A fabric bellows, 1 mm thick, closes the gap round a robot's moving lift frame and has to be held down on the frame's 4 mm top plate, all the way round and without folds. The plate measures 528 × 948 mm with 92 mm corners. Twelve M4 threads are waiting in it; from its centre they lie at 243 mm to each side, 120 and 360 fore and aft, and at 453 mm fore and aft, 110 to each side. A gear guard stands 219 mm from the centre on each side, and the soft rim of a turning deck passes 8 mm above the plate. The lift moves 60 mm and pulls only lightly on the fabric; 200 robots are built a year.

Screws alone would pucker the fabric between them, since they stand up to 240 mm apart. A closed ring keeps the fabric flat between them and round the corners, where separate strips would leave gaps.

The ring is laser-cut in one piece from 1.5 mm S235, 504 × 924 outside, and powder-coated. Its band is 18 mm wide and centred on the screws, which leaves nearly 7 mm of steel on each side of the 4.5 mm holes. On the flanks the inner edge passes 15 mm outside the gear guard. The outer edge stays 12 mm inside the plate's, so the fabric turns down over the plate and not over the thin ring.

The screws press the fabric from 1 to about 0.8 mm, but only near themselves. Over a 240 mm span, a steel strip of 18 × 1.5 mm bows by those 0.2 mm under about 0.025 N/mm, or 6 N in all, so midway it hardly squeezes the fabric. It still leaves no height for a fold, and as the pull is light, that is enough. Ring, fabric and button heads together stand less than 5 mm high, so the deck's rim clears them by over 3 mm.

The model, in OpenSCAD:

```openscad
// Top clamp.

$fn = 192;

OPENING = [544, 964, 100];  // the top cover's opening: width, height, corner radius
CLAMP_T = 1.5;
CLAMP_W = 18;
TOP_CLAMP_IN = 29;
CLEAR_M4 = 4.5;
SIDES = [-1, 1];

function grid_of(w, h, centre = [0, 0]) =
    [for (sy = SIDES, sx = SIDES) centre + [sx * w / 2, sy * h / 2]];

GUARD_SCREWS = concat(
    [for (s = SIDES, y = [-360, -120, 120, 360]) [s * (OPENING[0] / 2 - TOP_CLAMP_IN), y]],
    grid_of(220, OPENING[1] - 2 * TOP_CLAMP_IN)
);

module opening(out) {
    offset(r = OPENING[2] + out)
        square([OPENING[0] - 2 * OPENING[2], OPENING[1] - 2 * OPENING[2]], center = true);
}

module holes(spots, d) {
    for (p = spots)
        translate(p)
            circle(d = d);
}

out = -TOP_CLAMP_IN;

linear_extrude(height = CLAMP_T)
    difference() {
        opening(out + CLAMP_W / 2);
        opening(out - CLAMP_W / 2);
        holes(GUARD_SCREWS, CLEAR_M4);
    }
```
